- Carries the force of a 50 mm air piston to the user's load.
- Datum: the piston group's front face. Behind it the group is 17.3 long, with a 14 mm hole that has a 0.5 mm chamfer at its mouth and ends in a 90° countersink 21.6 across. An air slot 1 mm deep crosses its back and must stay open. An O-ring in the group seals on the 14 mm diameter.
- Ahead of the datum, the rod slides in a bronze bushing and a rubber lip seal as 20 f8. Both pass over its front end at assembly.
- With the rod in, the cylinder's front face is 117.2 from the datum. The tip may stand 35 mm beyond it.
- Front end: M18 x 1.5, at least 22 mm; a 17 mm spanner with 6 mm jaws must reach it.
- Proof load: 2.9 kN pushing, 2.5 kN pulling; stop blows of 10 kN.
- 20,000 a year.

The rod has to be hard where it slides and soft enough at the tail to be formed. Normalised C45 bar does both: turned, ground to 19.93 and hard chromed by 20 µm, it measures 19.97, inside f8.

**Tail.** At 13.97 it slips into the group. Its end is hollow, 9 across, so the wall rolls out into an 18 mm head that bears on the countersink. The head ends 1.2 under the back, clear of the air slot. Under it, 10 kN gives 100 MPa; the hollow section carries 111.

**Shoulder.** The step from 20 to 14 takes the push, with R0.4 in its corner.

**Front.** The tip is 33.5 beyond the cylinder's face, with 26 of thread, chamfers included. A 16.2 neck is the relief for cutting it. Flats 17 across start 1 mm ahead of the face. They run out in 30° ramps, as does the step to full diameter, so the lip seal rides up without being cut.

The model, in FreeCAD:

```python
"""Piston rod. Origin on the shoulder that meets the piston group's front face, +Z toward the tip. Before it is staked, the tail is straight and longer."""

import FreeCAD as App
import Part
from FreeCAD import Vector
from math import radians, sqrt, tan

STROKE = 100
TRAVEL = STROKE + 0.3  # between the stops: the stroke is 100 +1/0
ROD_D = 20
LEAD_IN = 30  # every ramp that a seal passes, degrees to the axis
EDGE = 0.3  # broken edges
MOUTH_CHAMFER = 0.5  # lead-ins of bores and spigots
TOOL_R = 0.4  # turned inside corners
BODY_L = 140.5
RING_AT = 3
RING_GROOVE_W = 2.2
REAR_WALL = 6  # closed, in one piece with the barrel
BORE_DEPTH = BODY_L - REAR_WALL
DRILL_POINT = 140
COLLAR_AT = RING_AT + RING_GROOVE_W  # from the cylinder's front face to the collar that closes its bore and stops the piston
COLLAR_L = 11.7
PISTON_AT = COLLAR_AT + COLLAR_L + TRAVEL
GROUP_L = BORE_DEPTH - PISTON_AT
STAKE_D, STAKE_RIM = 18, 0.6
STAKE_SUNK = 1.2  # the head lies under the air slot
HOLLOW_D, HOLLOW_DEPTH = 9, 3
ROD_PLAY = 0.07  # 20 f8 once it has its 20 um of chrome
ROD_OUT = 33.5  # tip to front face, retracted
THREAD_D = 18
THREAD_L = 26
END_L = 28.5  # tip to shoulder
NECK_D = 16.2  # relief for a cut thread, where a rolled one leaves 17
TIP_CHAMFER = 1.3
FLATS, FLATS_OUT = 17, 1  # they begin so far ahead of the front face, and run out behind in ramps for the rod seal
TAIL_D, TAIL_PLAY = 14, 0.03
ROD_L = PISTON_AT + ROD_OUT  # from the piston's shoulder
RAMP_TOP, RAMP_FOOT = (ROD_L - END_L - (d - THREAD_D) / 2 / tan(radians(LEAD_IN)) for d in (ROD_D - ROD_PLAY, NECK_D))
FLATS_AT = PISTON_AT + FLATS_OUT
TAIL_L = GROUP_L - STAKE_SUNK


def drill_point(d):
    """The height of a drill's cone."""
    return d / 2 / tan(radians(DRILL_POINT / 2))


def stake_allowance():
    """The length of hollow tail that fills the piston's countersink, and makes up for its own lead-in."""
    tail, head, hollow = (TAIL_D - TAIL_PLAY) / 2, STAKE_D / 2, HOLLOW_D / 2
    rolled_out = (head - tail)**2 * (tail - hollow) + (head**2 - tail**2) * STAKE_RIM
    return (rolled_out + MOUTH_CHAMFER**2 * tail) / (tail**2 - hollow**2)


staked = True

rod, tail, thread, neck = (ROD_D - ROD_PLAY) / 2, (TAIL_D - TAIL_PLAY) / 2, THREAD_D / 2, NECK_D / 2
thread_end = ROD_L - THREAD_L
head, hollow = STAKE_D / 2, HOLLOW_D / 2
flare = head - tail
if staked:
    end = [(tail, flare + STAKE_RIM - TAIL_L), (head, STAKE_RIM - TAIL_L), (head, -TAIL_L),
           (hollow + flare, -TAIL_L), (hollow, flare - TAIL_L)]
else:
    tip = -TAIL_L - stake_allowance()
    end = [(tail, tip + MOUTH_CHAMFER), (tail - MOUTH_CHAMFER, tip), (hollow, tip)]
end += [(hollow, HOLLOW_DEPTH - TAIL_L), (0, HOLLOW_DEPTH + drill_point(HOLLOW_D) - TAIL_L)]

# half section, with the turned corner between shoulder and tail
front = [(0, ROD_L), (thread - TIP_CHAMFER, ROD_L), (thread, ROD_L - TIP_CHAMFER),
         (thread, thread_end + thread - neck), (neck, thread_end), (neck, RAMP_FOOT),
         (rod, RAMP_TOP), (rod, EDGE), (rod - EDGE, 0), (tail + TOOL_R, 0)]
back = [(tail, -TOOL_R), *end, (0, ROD_L)]
bend = TOOL_R * (1 - 1 / sqrt(2))
corner = Part.Arc(Vector(tail + TOOL_R, 0, 0), Vector(tail + bend, 0, -bend), Vector(tail, 0, -TOOL_R)).toShape()
front_line = Part.makePolygon([Vector(r, 0, z) for r, z in front])
back_line = Part.makePolygon([Vector(r, 0, z) for r, z in back])
half = Part.Face(Part.Wire(front_line.Edges + [corner] + back_line.Edges))
piston_rod = half.revolve(Vector(0, 0, 0), Vector(0, 0, 1), 360)

# spanner flats, each with a ramp that lifts the rod seal's lip back onto the round
flat, clear = FLATS / 2, ROD_D / 2 + 1
profile = [(flat, thread_end), (flat, FLATS_AT), (clear, FLATS_AT - (clear - flat) / tan(radians(LEAD_IN))),
           (clear, thread_end), (flat, thread_end)]
for side in (1, -1):
    outline = Part.makePolygon([Vector(-ROD_D, side * y, z) for y, z in profile])
    piston_rod = piston_rod.cut(Part.Face(outline).extrude(Vector(2 * ROD_D, 0, 0)))

result = piston_rod
Part.show(result)
```
